Close the air inlet in the underside of a mains-powered laboratory instrument (IEC 61010-1) and hold a foam filter of 55 × 51.6 mm, 8 mm thick, in the middle of it, so that a user can change the filter by hand without tools. Measured from the middle of the inlet's mouth, the well is 62.4 × 52.4 mm there and narrows by 1° a side up to a roof 11 mm higher; that roof is 3.5 mm thick, with five air slots of 4 × 36 mm and two free slots, 4 mm wide and 12 mm long, centred 28 mm to the left and right, with 5 mm of room above them. The load is the filter's own weight and the pull of two fingers, nothing may stand out below the underside, surfaces are wiped with water or 70% ethanol, and 800 are needed a year.

A filter changed by hand asks for snaps, not screws. I mould plate and snaps in one piece from flame-retardant ABS, because it closes part of a mains enclosure.

Each leg passes through a side slot and hooks 0.6 mm over its outer edge. The barb's underside slopes at 45°, so a straight pull bends the leg inward and frees it. The leg is 1.9 mm thick where it leaves the plate and 12.2 mm long to the barb: 1.5 × 1.9 × 0.6 / 12.2² = 1.1% strain, which ABS takes repeatedly. A notch in the plate outside each leg lets the mould reach the barb without a slide.

Fingers pinch a 6 mm bar between two openings of 18 × 23 mm. With two slots of 42 × 5 mm these give about 1200 mm², against 720 mm² in the roof, so the cover does not throttle the air. The 3 mm plate leaves the filter its 8 mm, and clears the well by 0.4 mm a side.

The part in FreeCAD (millimetres):

```python
"""Filter cover."""

import math

import FreeCAD as App
import Part
from FreeCAD import Vector

WALL = 3.5
FLOOR_Z = 6
WELL, WELL_Z = (62, 52), 17  # air filter's well


def block(xs, ys, zs, r, taper):
    """A box from the first z to the second, with upright corners of radius r."""
    x0, x1 = sorted(xs)
    y0, y1 = sorted(ys)
    centres = [(x1 - r, y1 - r), (x0 + r, y1 - r), (x0 + r, y0 + r), (x1 - r, y0 + r)]
    wires = []
    for z in zs:
        radius = r - (z - zs[0]) * math.tan(math.radians(taper))
        arcs = [Part.makeCircle(radius, Vector(x, y, z), Vector(0, 0, 1), 90 * i, 90 * i + 90)
                for i, (x, y) in enumerate(centres)]
        edges = []
        for i, arc in enumerate(arcs):
            following = arcs[(i + 1) % 4]
            edges += [arc, Part.makeLine(arc.Vertexes[-1].Point, following.Vertexes[0].Point)]
        wires.append(Part.Wire(edges))
    return Part.makeLoft(wires, True, True)


def span(size, middle=0):
    return middle - size / 2, middle + size / 2


def prism(points, direction):
    """A closed outline of points, extruded along the direction."""
    return Part.Face(Part.makePolygon(points + points[:1])).extrude(direction)


GRILLE_T, SNAP_H, BARB = 3, WELL_Z + WALL - FLOOR_Z, 0.7
SNAP_SIDES = [(-4, 0), (4, 0), (3.6, 20), (-3.6, 20)]

sides = prism([Vector(-35, y, z) for y, z in SNAP_SIDES], Vector(70, 0, 0))
snaps = []
for s in (-1, 1):
    profile = [(s * 27.6, 0), (s * 29.6, 0), (s * 29.9, SNAP_H), (s * 30.6, SNAP_H + BARB), (s * 30.6, SNAP_H + BARB + 0.5),
               (s * 29.5, SNAP_H + 3.5), (s * 28.6, SNAP_H + 3.5)]
    snap = prism([Vector(x, -5, z) for x, z in profile], Vector(0, 10, 0))
    snaps.append(snap.common(sides))

cover = block(span(WELL[0] - 0.4), span(WELL[1] - 0.4), (0, GRILLE_T), 2, 1)
for s in (-1, 1):
    cover = cover.cut(block(span(42), span(5, s * 18), (0, GRILLE_T), 2, -1))
    cover = cover.cut(block((s * 3, s * 21), span(23), (0, GRILLE_T), 4, -1))
    cover = cover.cut(Part.makeBox(3, 10, GRILLE_T, Vector(min(s * 29, s * 32), -5, 0)))
cover = cover.multiFuse(snaps).removeSplitter()

result = cover
Part.show(result)
```
